Needed 200 times a year, this is the tapered end of a crawler's left-handed floating drive screw, used at both its front and rear. From the joint with the middle section (z outward), it takes a spigot of 66.95 mm radius and 16 long with four M3 inserts at z 6, 90° apart and the first 65° on from a blade's place at the joint, the way it winds, and continues two left-handed blades of 196 mm lead, 17 high, 5 thick at the root and 3 at the crest, on a drum 140 across. It ends at z 204, 8 mm short of a fixed fairing 100 mm across, and holds a metal bulkhead, whose flange has 47.5 mm radius and is 4 thick, with four M4 screws on 84, and whose spigot has 35.75 mm radius, reaches 12 mm in from the end and carries an O-ring; the bulkhead brings in 10 N m and half the drum's load, under water.

Blades that wind round a taper, and a mouth narrower than the room behind it, rule out a simple mould. PA12 powder printing makes both in one piece.

The outline is a parabola from 140 to 104 mm across, so the drum meets the fairing nearly flush. The blades keep their height to z 166, then run out to 2.5 mm at z 194. The wall is 2.4 mm.

The mouth is recessed 4 mm, so the bulkhead's flange lies flush. A 36 mm radius bore with a tapered lead-in receives the O-ring without cutting it. Bare printed PA12, at about Ra 10 µm, is too rough for the O-ring to keep water out; a static seal wants Ra 1.6 µm. So the bore and its lead-in are filled with thin epoxy and, once it has cured, rubbed down to Ra 1.6 µm at the same 36 mm radius. The rubbing goes round the bore, so that no scratch leads past the ring.

Torque loads each M4 screw with only 10/(4 × 0.042) = 60 N. Their inserts go into bosses with blind holes 8.8 mm deep, so no screw opens a way into the drum. At the joint, a 16 mm socket takes the spigot and epoxy, and the M3 heads are sunk into the skin.

CAD program (CadQuery, mm):

```python
"""Left drum cone."""

from math import cos, radians, sin
import cadquery as cq

SIDES = (-1, 1)  # a blade's two flanks
DRUM_R, DRUM_END_R, DRUM_WALL = 70, 52, 2.4
CONE_L = 204
CONE_CROWN = 14
LEAD, STARTS = 196, 2
BLADE_H, BLADE_CREST, BLADE_ROOT, BLADE_BLEND, BLADE_END, BLADE_RUN_OUT, BLADE_TIP_H = 17, 3, 5, 2.5, 194, 28, 2.5
SOCKET_R = 67.2
SPIGOT_L = 16
SEAM_SCREW_Z = 6
SEAM_SCREW_ANGLE = 65
FLANGE_R, FLANGE_T, MOUTH_R, MOUTH_L, BULKHEAD_PCD = 48, 4, 36, 13, 84  # the mouth's bore is filled with epoxy and smoothed to Ra 1.6 at this radius
LEAD_IN = 0.8
CLEARANCE = {2.5: 2.9, 3: 3.4, 4: 4.5, 5: 5.5}


def polar(radius, angle):
    return radius * cos(radians(angle)), radius * sin(radians(angle))


def bolt_circle(pcd, count, start=0):
    return [polar(pcd / 2, start + 360 * k / count) for k in range(count)]


QUARTERS = (0, 90, 180, 270)


def twist(z):
    """How far a right-hand blade has wound at z."""
    return 360 * z / LEAD


def sunk_hole(size, depth):
    """A clearance hole along -x from the drum's skin; sunk holes take an ISO 10642 head."""
    d, sink = CLEARANCE[size], 2.24 * size
    return (
        cq.Workplane("XZ", origin=(DRUM_R, 0, SEAM_SCREW_Z))
        .polyline([(0.2, 0), (0.2, sink / 2), (0, sink / 2), ((d - sink) / 2, d / 2), (-depth, d / 2), (-depth - 0.3 * d, 0)])
        .close()
        .revolve(360, (0, 0), (1, 0))
    )


def cone_radius(z):
    """The cone's outline is a parabola."""
    return DRUM_R - (DRUM_R - DRUM_END_R) * z * (z + 2 * CONE_CROWN) / (CONE_L * (CONE_L + 2 * CONE_CROWN))


def parabola(start, middle, end):
    """The control points of a parabola through three points."""
    return start, tuple(2 * m - (a + b) / 2 for a, m, b in zip(start, middle, end)), end


def blade_section(z, radius, height):
    """A blade's section; its flanks blend into the skin."""
    toe, crest = BLADE_ROOT / 2 + BLADE_BLEND, radius(z) + height
    flanks = []
    for s in SIDES:
        start = (radius(z + s * toe) - 0.15, z + s * toe)
        root = (radius(z + s * BLADE_ROOT / 2) - 0.15, z + s * BLADE_ROOT / 2)
        tip = (crest, z + s * BLADE_CREST / 2)
        end = tuple(r + (t - r) * BLADE_BLEND / BLADE_H for r, t in zip(root, tip))
        flanks.append(([start, root, end], tip))
    (blend0, tip0), (blend1, tip1) = flanks
    return (
        cq.Workplane("XZ")
        .moveTo(radius(z) - DRUM_WALL / 2, z)
        .lineTo(*blend0[0])
        .bezier(blend0)
        .lineTo(*tip0)
        .lineTo(*tip1)
        .lineTo(*blend1[-1])
        .bezier(blend1[::-1])
        .close()
        .val()
    )


def blade(hand, z0, z1, radius, height):
    """Lofts through sections that wind round the z axis."""
    steps = round(twist(z1 - z0) / 12)
    places = [z0 + (z1 - z0) * k / steps for k in range(steps + 1)]
    sections = [
        blade_section(z, radius, height(z)).rotate(cq.Vector(0, 0, 0), cq.Vector(0, 0, 1), hand * twist(z))
        for z in places
    ]
    return cq.Workplane(obj=cq.Solid.makeLoft(sections))


INSERT_HOLE = (5, 8.8)


def cone_blade_height(z):
    """The blade runs out toward the drum's end."""
    return BLADE_H - (BLADE_H - BLADE_TIP_H) * (max(0, z - BLADE_END + BLADE_RUN_OUT) / BLADE_RUN_OUT) ** 2


hand = -1

neck, floor = CONE_L - MOUTH_L, CONE_L - FLANGE_T
under = floor - 3.5
outside = [(cone_radius(z), z) for z in (2 * SEAM_SCREW_Z, SEAM_SCREW_Z + CONE_L / 2, CONE_L)]
inside = [(cone_radius(z) - DRUM_WALL, z) for z in (under, (under + SPIGOT_L + 1) / 2, SPIGOT_L + 1)]
inserts = bolt_circle(BULKHEAD_PCD, 4, hand * SEAM_SCREW_ANGLE)

cone = (
    cq.Workplane("XZ")
    .bezier(parabola(*outside))
    .polyline([outside[-1], (FLANGE_R, CONE_L), (FLANGE_R, floor), (MOUTH_R + LEAD_IN, floor), (MOUTH_R, floor - 2),
               (MOUTH_R, neck), (MOUTH_R + 3, neck), (MOUTH_R + 3, under), inside[0]])
    .bezier(parabola(*inside))
    .polyline([inside[-1], (SOCKET_R, SPIGOT_L), (SOCKET_R, 1.5), (SOCKET_R + 0.5, 0), (DRUM_R, 0), outside[0]])
    .close()
    .revolve(360, (0, 0), (0, 1))
)

cone_blade = blade(hand, -6, BLADE_END, cone_radius, cone_blade_height)
for k in range(STARTS):
    cone = cone.union(cone_blade.rotate((0, 0, 0), (0, 0, 1), 360 * k / STARTS))
cone = cone.cut(cq.Workplane("XY").rect(4 * DRUM_R, 4 * DRUM_R).extrude(-30))

# blind bosses for the inserts
cone = cone.union(
    cq.Workplane("XY", origin=(0, 0, floor - 2.5)).pushPoints(inserts).circle(INSERT_HOLE[0]).extrude(-INSERT_HOLE[1])
)
cone = cone.cut(
    cq.Workplane("XY", origin=(0, 0, floor)).pushPoints(inserts).circle(INSERT_HOLE[0] / 2).extrude(-INSERT_HOLE[1])
)

# the seam screws
seam_hole = sunk_hole(3, DRUM_WALL + 1)
for a in QUARTERS:
    cone = cone.cut(seam_hole.rotate((0, 0, 0), (0, 0, 1), hand * SEAM_SCREW_ANGLE + a))

result = cone
```
